The drone's flight electronics sit on an upright aluminium plate behind a moulded cover. Please design the seal between the two. It faces rain and chemical mist, not immersion.

Datum: the plate's centre line, with heights from the ground. The cover's rim is a symmetrical eight-sided outline with 12 mm corners through (±104, 525), (±112, 490), (±98, 420) and (±40, 407). Its wall is 2.2 mm thick, inward from that outline. Four feet, 7 mm across, at (±115, 508) and (±111, 448), hold the rim 1.0 mm off the plate. During assembly the plate is upright and the cover goes on last, over a camera cable, so the seal mustn't drop off. 10,000 a year.

The seal presses on a narrow wall, so what matters is that the rim can't miss it. The band follows the cover's outline, from 1 mm outside it to 3.2 mm inside. That makes it 4.2 mm wide and leaves 1 mm to spare on either side of the 2.2 mm wall. Outside, it still passes more than 2 mm clear of the feet.

Foam 1.5 mm thick closes to the 1.0 mm that the feet allow. A moulded cover's rim is never quite flat, and soft foam follows it without much force from four small screws.

The ring is cut from sheet with one die. Adhesive film on its back holds it to the upright plate while the cover is brought up.

CAD program (CadQuery, mm):

```python
"""Nose gasket."""

import cadquery as cq

NOSE_PLAN = {1: [(104, 525), (112, 490), (98, 420), (40, 407)], 46: [(102, 523), (110, 489), (95, 421), (38, 409)], 106: [(56, 500), (64, 482), (60, 426), (30, 413)]}


def about_y(half):
    return half[::-1] + [(-x, y) for x, y in half]


def prism(points, height, r, inset):
    """Extrudes a polygon with round corners, its sides moved in by inset."""
    return (
        cq.Workplane("XY")
        .polyline(points)
        .close()
        .offset2D(-inset, "intersection")
        .extrude(height)
        .edges("|Z")
        .fillet(r - inset)
    )


NOSE_RIM = 1
GASKET_BAND = (-1, 3.2)

outer, inner = (prism(about_y(NOSE_PLAN[NOSE_RIM]), 1.5, 12, inset) for inset in GASKET_BAND)
gasket = outer.cut(inner)

result = gasket
```
